This piece joins the two halves of a wire straightener and hangs them on the host's bracket. Sizes in mm from the wire line; x from mid-length.

- Bracket: vertical face 111 behind the wire. Two 1/2-13 bolts at x -208.0 and -30.2, two 3/8 in dowels at x -169.9 and -68.3, all 131.4 below.
- First bar: underside 102.375 below the wire, back face 102.375 behind. 1/2-13 threads open downward at x -188.9 and -49.2, 78.6 behind.
- Second bar: the same, turned 45° so that its corner points down. Two 1/2-13 screws stand 22.5 out of its rear lower face at x 49.2 and 188.9, 78.6 towards the corner from the foot of the wire's perpendicular.
- Screw heads: stay over 35 behind the wire at x -300 to -45, and under 60 behind beyond x 45.
- Each half weighs 64 kg, centred at x ±341. Pull along the wire: 2 kN.
- 40 a year, indoors.

The two bars need one level seat and one at 45 degrees, held true to each other and to the bracket. I mill both from one C45 bar, blackened. The back face comes first, and the slanted seat is cut with the piece tilted.

Each seat has a 4 mm lip, so a bar is pushed into place without dowels. The screw heads decide the plan: the first half lies 42 to 111 mm behind the wire, and the second from 15.5 mm in front to 55.5 mm behind. That crank leaves a neck 29 mm wide and 58 mm high, with 12.7 mm radii in its corners. I estimate less than 75 MPa there, still to be tested.

Two counterbored holes pass screws up into the first bar. The slanted seat has blind threads 27 mm deep for the 22.5 mm of screw. Blind 1/2-13 threads and reamed dowel holes in the back face take the bracket. The length of 454 mm leaves 19 mm beyond the outermost bolt.

The model, in FreeCAD:

```python
"""Adaptor. Origin: on the wire line, midway between the two halves (a half is a pair of roller banks on one bar)."""

from math import cos, radians, sin, tan
import FreeCAD as App
import Part
from FreeCAD import Vector

IN = 25.4
UNC_1_2 = (IN / 2, IN / 13)
DRILL_POINT = 140
ROLLER_W = 20.6
SHIM_T = 0.5
BANK_L = 13.25 * IN
BANK_H = 44
PLAY = 0.05
POCKET_DEPTH = 19
FLOOR_Z = BANK_H - POCKET_DEPTH
PLATE_T = POCKET_DEPTH - PLAY
PLATE_TOP = FLOOR_Z + PLATE_T
WIRE_Z = PLATE_TOP + SHIM_T + ROLLER_W / 2
BAR_L = 2 * BANK_L
BAR_W = 1.875 * IN
BANK_GAP, PAIR_GAP = IN / 8, IN / 4
BANK_X = (BANK_L + BANK_GAP) / 2  # a bank's middle, from the bar's
BAR_BACK = WIRE_Z + BAR_W  # the bar's back faces, from the wire
BOLT_HOLE = 13.5
BOLT_BORE = 21
BOLT_BORE_DEPTH = 13
BOLT_END, BOLT_SPAN = 1.75 * IN, 5.5 * IN
BOLT_XS = [BAR_L / 2 - BOLT_END - BOLT_SPAN, BAR_L / 2 - BOLT_END]
BOLT_Y = WIRE_Z + BAR_W / 2
SHORT_BOLT_THREAD = 27
TWIST = 45
PAIR_X = BANK_X + (BANK_L + PAIR_GAP) / 2  # a bar's middle, from the adaptor's
ADAPTOR_L, ADAPTOR_H, ADAPTOR_LIP = 17.875 * IN, 58, 4
FRONT_Y, WAIST_Y, BACK_Y = -15.5, 55.5, 111  # from the wire
RIDGE_Y = BAR_BACK * tan(radians(TWIST / 2))  # where the two seats' planes meet
STEP_X, STEP_R = -IN / 2, IN / 2
MOUNT_X, MOUNT_Z = sum(BOLT_XS) / 2 - PAIR_X, ADAPTOR_H / 2  # midway between the first bar's screws
MOUNT_SPAN, MOUNT_THREAD = 7 * IN, 20  # 1/2-13 UNC for the host's two bolts
DOWEL_SPAN, DOWEL_D, DOWEL_DEPTH = 4 * IN, 3 / 8 * IN, 16  # reamed for the host's two ASME B18.8.2 dowels
WIRE_HEIGHT = ADAPTOR_H + BAR_BACK
TAP_DRILL = {UNC_1_2: 10.8}

X, Y, Z = Vector(1, 0, 0), Vector(0, 1, 0), Vector(0, 0, 1)


def drilled_depth(thread, depth):
    """Full-diameter depth of the tap drill under a blind thread."""
    return depth + 2.5 * thread[1]


def blind_thread(thread, depth):
    """The room that a blind tapped hole takes, down from z = 0."""
    major, core, floor = thread[0] / 2, TAP_DRILL[thread] / 2, drilled_depth(thread, depth)
    point = core / tan(radians(DRILL_POINT / 2))
    threaded = Part.makeCylinder(major, depth, Vector(0, 0, 0), -Z)
    drilled = Part.makeCylinder(core, floor, Vector(0, 0, 0), -Z)
    tip = Part.makeCone(core, 0, point, Vector(0, 0, -floor), -Z)
    return threaded.multiFuse([drilled, tip]).removeSplitter()


def blind_threads(plane, points, thread, depth):
    """Blind tapped holes at points of a plane, down from it."""
    holes = []
    for x, y in points:
        hole = blind_thread(thread, depth)
        hole.Placement = plane.multiply(App.Placement(Vector(x, y, 0), App.Rotation()))
        holes.append(hole)
    return holes


end = ADAPTOR_L / 2
twist = radians(TWIST)
slant = App.Placement(
    Vector(0, BAR_BACK * sin(twist), -BAR_BACK * cos(twist)),
    App.Rotation(X, TWIST),
)  # the second seat
mount = App.Placement(Vector(MOUNT_X, BACK_Y, MOUNT_Z - WIRE_HEIGHT), App.Rotation(X, -90))

outline = [(-end, RIDGE_Y), (STEP_X, RIDGE_Y), (STEP_X, FRONT_Y), (end, FRONT_Y),
           (end, WAIST_Y), (0, WAIST_Y), (0, BACK_Y), (-end, BACK_Y)]
profile = Part.makePolygon([Vector(x, y, -WIRE_HEIGHT) for x, y in outline + outline[:1]])
adaptor = Part.Face(profile).extrude(Vector(0, 0, ADAPTOR_H + ADAPTOR_LIP))
inner_corners = [
    e for e in adaptor.Edges
    if e.BoundBox.ZLength > 1
    and abs(e.CenterOfMass.x) < end - 1
    and FRONT_Y + 1 < e.CenterOfMass.y < BACK_Y - 1
]
adaptor = adaptor.makeFillet(STEP_R, inner_corners)

# Level seat and slanted seat, each with its lip
level_seat = Part.makeBox(ADAPTOR_L, 2 * BAR_BACK, ADAPTOR_LIP, Vector(-end, -BAR_BACK, -BAR_BACK))
slanted_seat = level_seat.rotated(Vector(0, 0, 0), X, TWIST)
above_lip = Part.makeBox(
    2 * ADAPTOR_L, 4 * BAR_BACK, WIRE_HEIGHT,
    Vector(-ADAPTOR_L, -2 * BAR_BACK, ADAPTOR_LIP - BAR_BACK),
).rotated(Vector(0, 0, 0), X, TWIST)
adaptor = adaptor.cut(level_seat).cut(slanted_seat).cut(above_lip)

# Screws to the first bar and from the second bar
for x in BOLT_XS:
    head = Vector(x - PAIR_X, BOLT_Y, -WIRE_HEIGHT)
    adaptor = adaptor.cut(Part.makeCylinder(BOLT_HOLE / 2, ADAPTOR_H + ADAPTOR_LIP, head, Z))
    adaptor = adaptor.cut(Part.makeCylinder(BOLT_BORE / 2, BOLT_BORE_DEPTH, head, Z))
for hole in blind_threads(slant, [(PAIR_X - x, -BOLT_Y) for x in BOLT_XS], UNC_1_2, SHORT_BOLT_THREAD):
    adaptor = adaptor.cut(hole)

# Bolts and dowels of the host machine
for hole in blind_threads(mount, [(-MOUNT_SPAN / 2, 0), (MOUNT_SPAN / 2, 0)], UNC_1_2, MOUNT_THREAD):
    adaptor = adaptor.cut(hole)
for x in (-DOWEL_SPAN / 2, DOWEL_SPAN / 2):
    mouth = mount.multVec(Vector(x, 0, 0))
    adaptor = adaptor.cut(Part.makeCylinder(DOWEL_D / 2, DOWEL_DEPTH, mouth, -Y))

result = adaptor.removeSplitter()
Part.show(result)
```
